- Closes the battery bay in a toy's back. It may open only with a tool, and its screw must not get lost.
- Datum: the backpack's outer face, at the bay's centre.
- Bay: 55.8 x 44.1 mm, three AA cells lying across it, their tops up to 2.2 mm below the face.
- Recess round it: 1.6 mm deep, 58.2 x 46.5 mm, with a 9 mm wide tongue reaching 32 mm below the centre.
- Above the bay, two notches, 6.6 mm wide and cut to 4.2 mm below the face, at x = ±15, lead under the backpack's 2 mm wall, with room to 3.4 mm beyond the bay's edge.
- M3 thread 27.5 mm below the centre, its top 4.2 mm under the face, in an 8.8 mm well. Screw M3 x 6, pan head, with a 6 x 0.5 mm retaining washer.
- Three cells of 23 g push on it when the toy falls 850 mm.
- 100,000 a year.

One screw is enough if the other edge hooks in, which saves a screw and a thread. The door is a 1.6 mm ABS plate that lies flush in its recess with 0.2 mm all round, and clears the cells by 0.6 mm.

Two hooks, 6 mm wide and 1.3 mm thick at their tips, swing in under the backpack's wall. They reach 2.8 mm beyond the bay's edge, which puts 1.6 mm of them behind the wall. The fall test must show that this holds.

At the tongue a round boss, 8.4 mm across, goes down 2.1 mm into the well. A 6 mm counterbore, 2.4 mm deep, sinks the screw's head flush and leaves 1.3 mm of floor under it. The boss ends 0.5 mm above the thread, just room for the washer that keeps the screw in the door.

It is moulded without slides: the cavity reaches past the door's edge to shape the hooks from outside.

The model, in FreeCAD:

```python
"""Cell door. x runs across the toy, y up and z out of its back; the brief's datum lies at (0, 91.5, 48)."""

import FreeCAD as App
import Part
from FreeCAD import Vector

GAP = 0.2  # between mouldings that lie in one another
WALL = 2.0
PACK_DEEP = 48
PACK_IN = PACK_DEEP - WALL
CELL_PITCH = 14.7
BAY_H = 91.5
BAY_X = 27.9
BAY_HALF = 1.5 * CELL_PITCH
DOOR_T = 1.6
DOOR_LAP = 1
DOOR_HOOKS = (-15, 15)
DOOR_SCREW_H = 64
DOOR_SEAT = 43.8
HOOK_W, HOOK_REACH, DOOR_CLEAR, DOOR_HEAD, WASHER = 6, 2.8, 3.4, 45.6, (6, 0.5)

seat, top = PACK_DEEP - DOOR_T, BAY_H + BAY_HALF

half_x, half_y = BAY_X + DOOR_LAP, BAY_HALF + DOOR_LAP
plate = Part.makeBox(2 * half_x, 2 * half_y, DOOR_T, Vector(-half_x, BAY_H - half_y, seat))
plate = plate.makeFillet(1, [e for e in plate.Edges if e.BoundBox.ZLength > DOOR_T / 2])

# screw tab, round at its lower end
tab_r = 8.6 / 2
tab_top = DOOR_SCREW_H + 8
a = Vector(-tab_r, tab_top, seat)
b = Vector(-tab_r, DOOR_SCREW_H, seat)
c = Vector(tab_r, DOOR_SCREW_H, seat)
d = Vector(tab_r, tab_top, seat)
outline = Part.Wire([
    Part.LineSegment(a, b).toShape(),
    Part.Arc(b, Vector(0, DOOR_SCREW_H - tab_r, seat), c).toShape(),
    Part.LineSegment(c, d).toShape(),
    Part.LineSegment(d, a).toShape(),
])
tab = Part.Face(outline).extrude(Vector(0, 0, DOOR_T))

parts = [tab]
for reach, level, deep in ((DOOR_LAP, seat, 1.5), (HOOK_REACH, PACK_IN - GAP, 1.3)):  # two hooks: root and tip
    for x in DOOR_HOOKS:
        parts.append(Part.makeBox(HOOK_W, reach + 0.8, deep, Vector(x - HOOK_W / 2, top - 0.8, level - deep)))

boss_z = DOOR_SEAT + WASHER[1]
parts.append(Part.makeCylinder(4.2, seat - boss_z, Vector(0, DOOR_SCREW_H, boss_z)))
door = plate.multiFuse(parts).removeSplitter()

hole = Part.makeCylinder(DOOR_CLEAR / 2, PACK_DEEP - boss_z + 2, Vector(0, DOOR_SCREW_H, boss_z - 1))
counterbore = Part.makeCylinder(3, PACK_DEEP - DOOR_HEAD + 1, Vector(0, DOOR_SCREW_H, DOOR_HEAD))
door = door.cut(hole).cut(counterbore).removeSplitter()

result = door
Part.show(result)
```
